A gripper closes on upright round parts from both sides, but its pads don't centre them fore and aft. The operator pushes the gripper forward until this piece touches the part; then the jaws close.

- It mounts on a 5 mm steel plate with an M5 thread in the middle. The grip centre is 141 mm ahead of the plate's face.
- Parts are 212 to 220 mm in diameter. The largest must be centred with the piece directly on the plate; 2 mm shims, two at most, go behind it for smaller ones.
- The plate's own screw heads begin 28 mm from the middle.
- Contact force: a hand push of about 100 N. Machined surfaces must not be marked.
- 120 a year.

The length follows from the largest part: 141 - 220/2 = 31 mm. Each shim then moves the face 2 mm, which suits a part 4 mm smaller.

TPU doesn't mark a machined surface and forgives a hard touch. The piece is a plain round, so it is turned from bar. At 42 mm across it stays well inside the plate's screw heads, and the front edge is rounded to 2 mm.

One M5 × 20 screw holds it. Its head sits in a 12 mm recess, on a floor 11 mm above the base. The head ends 15 mm below the front face, so steel can't reach the part. With two shims, 11 + 4 mm lies under the head and the last 5 mm of the screw still fills the plate's thread.

CAD program (CadQuery, mm):

```python
"""Work stop."""

import cadquery as cq

CLEAR = {3: 3.4, 4: 4.5, 5: 5.5, 6: 6.6, 8: 9, 10: 11}
STOP_D = 42
STOP_L = 31
STOP_RECESS = (12, 11)

result = (
    cq.Workplane("XY")
    .circle(STOP_D / 2)
    .extrude(STOP_L)
    .faces(">Z")
    .edges()
    .fillet(2)
    .faces(">Z")
    .workplane()
    .cboreHole(CLEAR[5], STOP_RECESS[0], STOP_L - STOP_RECESS[1])
)
```
